- Chops a light beam so that a toy servomotor can count its own turning.
- Count wanted: 360 edges for one turn of the motor's output, during which this wheel turns 15 times.
- Datum: the wheel's axis z; z = 0 is the housing's middle.
- Driven by a brass pinion, 10 teeth, module 0.4, 25° pressure angle, 8.4 mm away.
- It turns on a fixed 2 mm steel pin (round-head grooved pin, ISO 8746, about 2.15 mm across its grooves' ridges), between the pin's head at z = −14.4 and a boss at −10.
- Light fork: a gap from z = −14.7 to −12.3, with its beam 4.2 mm from the axis. The fork's floor is 7.3 mm from the axis.
- Speed up to 2,560 rpm; no load but friction.
- Closed, greased housing; 300,000 a year.

In one turn the wheel must give 360 / 15 = 24 edges, so it has 12 slots. They lie on the beam's 4.2 mm radius, 1.05 mm wide. The bars between them are about 1.15 mm, so light and dark last nearly the same.

The pinion's distance sets 2 × 8.4 / 0.4 − 10 = 32 teeth. They form the wheel's own rim, which saves a separate gear. Their tips reach 6.8 mm, short of the fork's floor. Between slots and tooth roots 0.9 mm remains.

The disc is 1.4 mm thick and runs in the middle of the 2.4 mm gap, with 0.5 mm on each side. A 3.7 mm sleeve on the boss side fills the pin's length but for 0.4 mm of play, so the disc can't wander into the fork.

The bore is 2.15 mm, for 0.15 mm of play on a smooth 2 mm shank. On the ridges of the grooved pin it would have none, and the wheel would bind; a wider bore would still rub on the ridges. So the pin's designer is asked for a headed pin whose shank is smooth and 2 mm thick down to its tip. The tip goes in through the wheel, so grooves even at that end would scrape the bore; a press fit in the boss holds the pin without them. The wheel depends on that pin.

Load is tiny, so plain nylon will do; it runs quietly on brass, and carbon black stops the fork's infrared light, which some black dyes let through. Teeth, slots and bore are injection moulded in one shot, with teeth and bore in the same mould half.

The model, in FreeCAD:

```python
"""Encoder wheel."""

import FreeCAD as App
import Part
from FreeCAD import Vector
from math import acos, cos, degrees, pi, radians, sin, tan

DRAFT = 0.6
DRUM_H = 19.8
ENCODER_BOSS_END = -10
GEAR_BORE = 2.15
GEAR_HUB_D = 3.7
PRESSURE_ANGLE = 25
BACKLASH = 0.16
ENCODER_WHEEL = (0.4, 32)
ENCODER_FACE = (-14.2, -12.8)
GEAR_PLAY = 0.2
ENCODER_SLOTS = 12
ENCODER_SLOT = (1.6, 1.05)
ENCODER_SLOT_R = 4.2


def polar(radius, angle):
    return Vector(radius * cos(radians(angle)), radius * sin(radians(angle)), 0)


def post(diameter, start, end, angle=DRAFT):
    """A round post or hole along Z that has its diameter at start, and widens toward end."""
    length = abs(end - start)
    return Part.makeCone(diameter / 2, diameter / 2 + length * tan(radians(angle)), length,
                         Vector(0, 0, start), Vector(0, 0, 1 if end > start else -1))


def gear_plan(module, teeth):
    """Involute teeth with round roots, one of them on +X."""
    pitch = module * teeth / 2
    base, tip, root = pitch * cos(radians(PRESSURE_ANGLE)), pitch + module, pitch - 1.25 * module

    def half(radius):
        involute = [tan(a) - a for a in (radians(PRESSURE_ANGLE), acos(min(base / radius, 1)))]
        return degrees((pi - BACKLASH) / (2 * teeth) + involute[0] - involute[1])

    foot = min(max(base, root + 0.25 * module), root + 0.45 * module)  # where the round of the root meets the flank
    radii = [foot, pitch, tip]
    edges = []
    for k in range(teeth):
        at = k * 360 / teeth
        rising = [polar(r, at - half(r)) for r in radii]
        falling = [polar(r, at + half(r)) for r in reversed(radii)]
        next_foot = polar(foot, at + 360 / teeth - half(foot))
        edges += [
            Part.Arc(*rising).toShape(),
            Part.LineSegment(rising[-1], falling[0]).toShape(),
            Part.Arc(*falling).toShape(),
            Part.Arc(falling[-1], polar(root, at + 180 / teeth), next_foot).toShape(),
        ]
    return Part.Face(Part.Wire(edges))


def toothed(size, face):
    plan = gear_plan(*size)
    plan.translate(Vector(0, 0, min(face)))
    return plan.extrude(Vector(0, 0, max(face) - min(face)))


def spur_gear(size, face, hub):
    """A wheel on a straight bore, with a sleeve that sets the end play"""
    gear = toothed(size, face).fuse(post(GEAR_HUB_D, *hub)).removeSplitter()
    return gear.cut(Part.makeCylinder(GEAR_BORE / 2, 2 * DRUM_H, Vector(0, 0, -DRUM_H)))


part = spur_gear(ENCODER_WHEEL, ENCODER_FACE, (ENCODER_BOSS_END - GEAR_PLAY, ENCODER_FACE[1]))
slot = Part.makeBox(*ENCODER_SLOT, ENCODER_FACE[1] - ENCODER_FACE[0],
                    Vector(ENCODER_SLOT_R - ENCODER_SLOT[0] / 2, -ENCODER_SLOT[1] / 2, ENCODER_FACE[0]))
slots = [slot.rotated(Vector(0, 0, 0), Vector(0, 0, 1), k * 360 / ENCODER_SLOTS) for k in range(ENCODER_SLOTS)]

result = part.cut(slots)
Part.show(result)
```
